- Holds the top of a landing leg under the flat deck plate of a spraying drone.
- Datum: on the plate's underside, where the leg's axis meets it; x outward, z up, mm.
- The leg, a 25 mm raw tube, runs down and outward at 31° from vertical. It ends 20.7 along its axis from the datum, and has a cross hole for M4, parallel to y, at 42.7.
- Above the plate sit two clamping blocks, 64 x 12, centred at x = -35.3 and 64.7. From each come two M5 bolts, at y = ±26, to be held here.
- A 6 mm dowel at y = 0 under each block stands up from this piece into the plate.
- Touchdown: 900 N upward at the foot, 320 mm outward of the datum.
- Chemicals and hosing.
- Four to an aircraft, 800 a year.

The foot's push tries to lever the socket off the plate about its outer bolts: 900 N x 255 mm / 100 mm = 2.3 kN, shared by the two inner M5 bolts. So I put a bar 64 x 12 and 8 thick under each clamping block, tapped right through for the bolts, with a 4 mm web between them and a gusset, 8 thick, down to the leg's sleeve. The inner side sets that thickness: where the gusset meets the sleeve, 16.6 mm from the inner bolts, it and the web bear 2.3 kN x 16.6 mm = 38 N m on a section modulus of 384 mm³, or 99 MPa. A gusset 4 thick would leave 212 mm³ and 180 MPa, and A356-T6 yields at about 165.

The sleeve, 32 mm outside, sees 900 N x 298 mm = 268 N m at its screw, or 137 MPa: high for a casting, and to be drop-tested. Its seat of 25.35 takes the last 40 mm of tube against a shoulder, with a lead-in at the mouth and room for epoxy. An M4 cross screw in a 10 mm boss fixes it.

A leaning bore on a flat flange suits investment casting in A356, heat-treated to T6: as cast it yields at about 85 MPa, too little for the sleeve. The bolt and dowel holes are drilled, tapped and reamed afterwards from one jig. The dowels press into holes 5.5 deep.

The model, in CadQuery:

```python
"""Leg socket."""

import math
import cadquery as cq

ARM_Z = 576  # beam and arm axes over the floor
CAST_FILLET = 1  # in the castings' inside corners
PLATE_T = 2
FRAME_GAP = 48  # between the plates
LOWER_Z = ARM_Z - FRAME_GAP / 2 - PLATE_T
BLOCK_RS = (140, 240)  # along a beam
BLOCK_W, BLOCK_T, BLOCK_BOLT_Y = 64, 12, 26
BLOCK_BOLT_D = 5
DOWEL_D = 6
PRESSED = -0.02
BOSS_D = 10
FOOT_XY, SKID_Z, LEG_TILT = 350, 18, 31
LEG_D = 25
LEG_FROM = 20
LEG_L = 580
SLEEVE_D = 32
LEG_PLAY = 0.35
SCREW_SPAN = 35
SCREW_D, SCREW_CLEAR = 4, 4.5
SOCKET_DEPTH, SOCKET_BAR, SOCKET_WEB = 40, 8, 4
TILT = math.radians(LEG_TILT)
FOOT_R = FOOT_XY * math.sqrt(2)
LEG_SCREW_T = LEG_FROM + LEG_L - 22  # along a leg


def rod(start, way, d, length):
    plane = cq.Plane(start, None, way)
    return cq.Workplane(plane).cylinder(length, d / 2, centered=(True, True, False))


def creases(part):
    """The inside edges where two faces meet at an angle."""
    inside = []
    for edge in part.Edges():
        at = edge.positionAt(0.43)
        n = [face.normalAt(at) for face in edge.ancestors(part, "Face").Faces()]
        if len(n) == 2 and n[0].getAngle(n[1]) > math.radians(2):
            across = (n[0] - n[1]).normalized()
            if part.isInside(at + across * 0.05):
                inside.append(edge)
    return inside


LEG_SEAT = LEG_D + LEG_PLAY
SOCKET_T = (LOWER_Z - SKID_Z) / math.cos(TILT)  # along a leg, to the lower plate
SOCKET_R = FOOT_R - SOCKET_T * math.sin(TILT)
LEG_DOWN = cq.Vector(math.sin(TILT), 0, -math.cos(TILT))
SOCKET_SCREW = LEG_DOWN * (SOCKET_T - LEG_SCREW_T)


def core(seat, start, mouth, neck):
    """A round seat along the leg, with its lead-in; `neck`: where the narrower room behind its shoulder begins."""
    r = seat / 2
    profile = [
        (0, neck),
        (r - 2, neck),
        (r - 2, start),
        (r, start),
        (r, mouth - 0.8),
        (r + 0.8, mouth),
        (r + 0.8, mouth + 1),
        (0, mouth + 1),
    ]
    # local y runs down the leg
    plane = cq.Plane((0, 0, 0), (math.cos(TILT), 0, math.sin(TILT)), (0, 1, 0))
    return cq.Workplane(plane).polyline(profile).close().revolve(360, (0, 0), (0, 1))


top = SOCKET_T - LEG_FROM - LEG_L
inner, outer = (r - SOCKET_R for r in BLOCK_RS)

# sleeve, cut off at the plate
socket = rod(LEG_DOWN * -12, LEG_DOWN, SLEEVE_D, top + SOCKET_DEPTH + 12).cut(
    cq.Workplane("XY").box(100, 100, 50, centered=(True, True, False))
)

# web and bars
web = (
    cq.Workplane("XY", origin=((inner + outer) / 2, 0, -SOCKET_WEB))
    .box(outer - inner, SLEEVE_D + 2, SOCKET_WEB, centered=(True, True, False))
)
bars = (
    cq.Workplane("XY")
    .pushPoints([(inner, 0), (outer, 0)])
    .slot2D(BLOCK_W, BLOCK_T, 90)
    .extrude(-SOCKET_BAR)
)
socket = socket.union(web).union(bars)

# gussets, 8 thick: at 4 the inner one would yield at touchdown
gussets = (
    cq.Workplane("XZ", origin=(0, 4, 0))
    .polyline([(inner, -1), (outer, -1), (outer, -SOCKET_BAR), (30, -30), (0, -22), (inner, -SOCKET_BAR)])
    .close()
    .extrude(8)
)
socket = socket.union(gussets)

boss = rod(SOCKET_SCREW - cq.Vector(0, SCREW_SPAN / 2, 0), (0, 1, 0), BOSS_D, SCREW_SPAN)
socket = socket.union(boss)

socket = socket.newObject(creases(socket.solids().val())).fillet(CAST_FILLET)
socket = socket.cut(core(LEG_SEAT, top, top + SOCKET_DEPTH, 12))

# tapped holes for the block bolts
bolts = (
    cq.Workplane("XY")
    .pushPoints([(x, y) for x in (inner, outer) for y in (-BLOCK_BOLT_Y, BLOCK_BOLT_Y)])
    .circle(BLOCK_BOLT_D / 2)
    .extrude(-(SOCKET_BAR + 2))
)
# reamed holes for the dowels
dowels = (
    cq.Workplane("XY")
    .pushPoints([(inner, 0), (outer, 0)])
    .circle((DOWEL_D + PRESSED) / 2)
    .extrude(-(SOCKET_BAR - 2.5))
)
socket = socket.cut(bolts).cut(dowels)

# a screw across the sleeve: clear in one wall, tapped in the other
socket = socket.cut(rod(SOCKET_SCREW, (0, 1, 0), SCREW_CLEAR, SCREW_SPAN / 2 + 0.5))
socket = socket.cut(rod(SOCKET_SCREW, (0, -1, 0), SCREW_D, SCREW_SPAN / 2 + 0.5))

result = socket
```
